Springs and weight pull the upright table of a hand-worked probe positioner downward. This part rides on the table's inner face and ends that travel against a fixed pin.

Datum: the table's upper end, on its centre line, at the inner face.
- The seat is 11.5 mm wide. Two 2.4 mm holes reach it from the front, 3 and 8 mm below the datum, with counterbores for M2 heads and 2.3 mm of metal under them.
- The part must meet the pin 11 mm below the datum. The pin is 2.5 mm thick and ends 1.5 mm short of the seat.
- The part runs in a fixed groove 12.5 mm wide, its floor 5.5 mm from the seat. Spring posts begin 13.5 mm below the datum.

In assembly the table must first run past the stop point. After that, only its front and upper end can be reached.

Worst push: 200 N. Clean room; nothing may flake. 400 a year.

The table has to pass its stop point before the stop exists, so this is a loose block that slides in from the upper end and is screwed on from the front. That puts the threads in the block: two M2, tapped right through. An M2 × 6 screw passes 2.3 mm of table and engages 3.7 mm.

The 11 mm length sets where the table stops. A width of 10.5 mm leaves 1 mm a side in the groove. A height of 5 mm stays 0.5 mm off the floor and overlaps the pin by 3.5 mm.

A 200 N push acts about 3.25 mm from the seat and tries to peel the lower end away. The screw there takes 200 × 3.25 × 8 / (3² + 8²) = 71 N, which is little for an M2.

I mill it from 303 stainless steel. It cuts easily and needs no coating that the pin could chip. A plain box does the job, so it has no other features.

The part in build123d (millimetres):

```python
"""Z stop block. It is screwed on from the table's front; without it the table runs down past its stop point.

Origin: the table's upper end, on its centre line, 5 mm inward of the seat. x runs down and z toward the seat, which lies at z = BLOCK_H.
"""

import math
from typing import NamedTuple
from build123d import *

class Screw(NamedTuple):
    """An ISO 4762 size with its holes."""

    d: float
    pitch: float
    head: float
    key: float
    clear: float
    bore: float


class Dome(NamedTuple):
    """A round screw head."""

    d: float
    height: float
    rim: float
    crown: float
    radius: float


class Spring(NamedTuple):
    """An extension spring, with the span of its posts and their distance from the slide's middle."""

    d: float
    wire: float
    coils: int
    free: float
    span: float
    y: float

    @property
    def fitted(self):
        """The hooks lie in the posts' necks."""
        return self.span + POST_NECK_D + self.wire


M2 = Screw(2, 0.4, 3.8, 1.5, 2.4, 4.2)
BUTTON_HEAD = Dome(d=7.6, height=2.2, rim=0.35, crown=3.1, radius=3.8)
STAGE = 60
HALF = STAGE / 2
MOUNT_SUNK = 0.8  # room between the button heads and the moving rails; the metal under them is thicker than a thread's run-out
GAP = 0.5
WAY_Y = 19
WAY_GAP = 1
RAIL_W = 5.5
RAIL_H = 6
Z_RAIL_L = 58  # the Z table's rails end short below, so that their end screws lie inside the table
CHANNEL_H = RAIL_H + GAP
TABLE_SEAT_Z = RAIL_H - GAP
CHANNEL_Y = WAY_Y + WAY_GAP / 2
TABLE_SHOULDER_Y = CHANNEL_Y + RAIL_W
PRELOAD_GAP = 0.2  # behind the adjustable rail
RAIL_HOLES = 4
RAIL_HOLE_PITCH = 15
RAIL_SCREW_Y = 2.5
RAIL_THREAD = 2.7
KEY_HOLE_SHIFT = 3
BASE_SIDE_DROP = 2.5
BLOCK_W = 10.5
BLOCK_H = 5
BLOCK_SLOT_DEPTH = 0.5
OVERRUN = 0.5  # the upper stop, a pin in the table and not this block, lies this far beyond the screw's reach, so that it never takes the screw's thrust
PIN_D = 2.5
POST_NECK_D = 1
Z_SPRING = Spring(d=4.5, wire=0.55, coils=36, free=28, span=43, y=4)  # the pair pulls 10 to 21 N
LAND_H = 1


class Slide(NamedTuple):
    height: float
    flange: float
    travel: float
    ahead: float  # the part of the travel that lies in the way the screw points
    preload_side: int
    block_l: float
    block_screws: tuple  # from the table's end
    base_post_x: float
    pull: int  # the way in which the springs pull the table
    land: float
    spring: Spring
    pin_l: float  # half of a stop pin is pressed in
    table_rail_l: float

    @property
    def driven(self):
        """How far the screw drives the table against the springs before its collar seats."""
        return self.ahead if self.pull < 0 else self.travel - self.ahead

    @property
    def stops(self):
        """Where the table's pin, and where its block, meets the base's pin."""
        return sorted((self.pull * (self.travel - self.driven), -self.pull * (self.driven + OVERRUN)))

    @property
    def table_z(self):
        return self.flange + GAP

    @property
    def table_h(self):
        return self.height - self.table_z

    @property
    def spring_z(self):
        return self.flange + (CHANNEL_H - self.land) / 2

    @property
    def table_post_x(self):
        return self.base_post_x - self.pull * self.spring.span

    @property
    def base_pin_x(self):
        return -HALF + self.block_l + self.stops[1] + PIN_D / 2

    @property
    def table_pin_x(self):
        return self.base_pin_x + PIN_D - self.stops[0]

    @property
    def block_seat_z(self):
        return RAIL_H - self.land if self.land else RAIL_H + BLOCK_SLOT_DEPTH

    @property
    def table_shoulders(self):
        return [side * (TABLE_SHOULDER_Y + PRELOAD_GAP * (side == self.preload_side)) for side in SIDES]

    @property
    def table_rail_x(self):
        """The table's rails lie flush with its drive end."""
        return self.table_rail_l / 2 - HALF

    @property
    def table_rail_holes(self):
        return [(x + self.table_rail_x, y) for x, y in TABLE_RAIL_HOLES]

    @property
    def table_rail_thread(self):
        """The thin table is tapped through."""
        return self.table_h - TABLE_SEAT_Z if self.land else RAIL_THREAD

    @property
    def key_holes(self):
        return [(x - math.copysign(KEY_HOLE_SHIFT, x), y) for x, y in TABLE_RAIL_HOLES if y * self.preload_side > 0]

    @property
    def mount_seat(self):
        return self.flange - BUTTON_HEAD.height - MOUNT_SUNK

    @property
    def base_side_z(self):
        return self.flange - BASE_SIDE_DROP

    @property
    def base_posts(self):
        return [(self.base_post_x, side * self.spring.y) for side in SIDES]

    @property
    def table_posts(self):
        return [(self.table_post_x, side * self.spring.y) for side in SIDES]

    @property
    def block_holes(self):
        return [(x - HALF, 0) for x in self.block_screws]


Z_SLIDE = Slide(
    height=15.5, flange=5.5, travel=13, ahead=5, preload_side=-1, block_l=11, block_screws=(3, 8),
    base_post_x=27.5, pull=1, land=LAND_H, spring=Z_SPRING, pin_l=8, table_rail_l=Z_RAIL_L,
)
UP = (0, 0, 1)
HANGING = (Align.CENTER, Align.CENTER, Align.MAX)
SIDES = (-1, 1)


def row(count, pitch):
    return [(k - (count - 1) / 2) * pitch for k in range(count)]


def facing(normal, points):
    """Places on a face, with z out of it."""
    return [Plane(point, z_dir=normal).location for point in points]


def level(z, points, normal=UP):
    return facing(normal, [(x, y, z) for x, y in points])


def drilled(places, d, depth):
    with Locations(*places):
        Cylinder(d / 2, depth, align=HANGING, mode=Mode.SUBTRACT)


RAIL_SCREW_XS = row(RAIL_HOLES, RAIL_HOLE_PITCH)
TABLE_RAIL_HOLES = [(side * x, side * (TABLE_SHOULDER_Y - RAIL_SCREW_Y)) for side in SIDES for x in RAIL_SCREW_XS]

with BuildPart() as block:
    Box(Z_SLIDE.block_l, BLOCK_W, BLOCK_H, align=(Align.MIN, Align.CENTER, Align.MIN))
    drilled(level(BLOCK_H, [(x, 0) for x in Z_SLIDE.block_screws]), M2.d, BLOCK_H)

result = block.part
```
